- Joins two AAA cells in series at one end of a toy controller's battery compartment. Two per controller, 400,000 a year.
- Datum: middle of its lower edge, y up from the battery door; mm.
- Cells: axes at x ±5.4, y 5.15. One presses its 3.7 plus nub on the contact. The other bears through a coil spring, 5.3 outside and 4.3 inside, which is soldered on.
- Force 2.7 to 4.5 N a cell; current 40 mA.
- Slot: about 0.5 thick, 21 wide and 10.5 high, open toward the door.
- Behind the middle, a window 2.9 wide has a ledge at y 1.3. The contact must lock there when pushed in by hand, without screws.
- Skin moisture and an occasional leaking cell.

The slot, the solder joint and the locking all suit one strip of thin springy metal. It is brass C260, 0.3 mm thick, stamped in one tool and nickel plated, so it resists corrosion and takes solder.

The plate is 20.2 x 10.3 mm and spans both cells. On each cell's axis a dimple rises 0.8 mm. One meets the plus nub; the other, 4.2 mm across at its foot, centres the 4.3 mm bore of the spring for soldering. Equal dimples let the plate fit at either end of the compartment.

A barb is lanced from the middle and bent back 5.5 degrees, so its tip stands 0.7 mm off. It flattens in the slot, then springs out over the ledge. It is 7.5 mm long to keep the bending gentle, and points toward the door, so pulling on the contact only seats it harder.

The model, in CadQuery:

```python
"""Bridge contact."""

import cadquery as cq

CELLS_PITCH = 10.8
STRIP_T, STRIP_W, STRIP_H, STRIP_R, DIMPLE_D, DIMPLE_H = 0.3, 9.4, 10.3, 0.3, 2.6, 0.8  # cell contacts
TANG_W = 1.4
TANG_L = 7.5
TANG_ANGLE = 5.5

cells = 2
barb_x = 0

top, slope = DIMPLE_D / 2, DIMPLE_D / 2 + DIMPLE_H

strip = (
    cq.Workplane("XY", origin=(0, STRIP_H / 2, 0))
    .box(STRIP_W + (cells - 1) * CELLS_PITCH, STRIP_H, STRIP_T, centered=(True, True, False))
    .edges("|Z")
    .fillet(STRIP_R)
)
window = (
    cq.Workplane("XY", origin=(barb_x, STRIP_H / 2, 0))
    .rect(TANG_W, TANG_L)
    .extrude(STRIP_T)
)

cone = cq.Solid.makeCone(slope, top, DIMPLE_H)
dimples = (
    cq.Workplane("XY", origin=(0, STRIP_H / 2, 0))
    .rarray(CELLS_PITCH, 1, cells, 1)
    .eachpoint(lambda loc: cone.moved(loc), useLocalCoordinates=True)
)

barb = (
    cq.Workplane("XY")
    .box(TANG_W - 0.04, TANG_L, STRIP_T)
    .translate((0, STRIP_T / 4 - TANG_L / 2, 0))
    .rotate((0, 0, 0), (1, 0, 0), TANG_ANGLE)
    .translate((barb_x, (STRIP_H + TANG_L) / 2, STRIP_T / 2))
)

result = (
    strip.cut(window)
    .union(dimples.translate((0, 0, STRIP_T)))
    .cut(dimples)
    .union(barb)
)
```
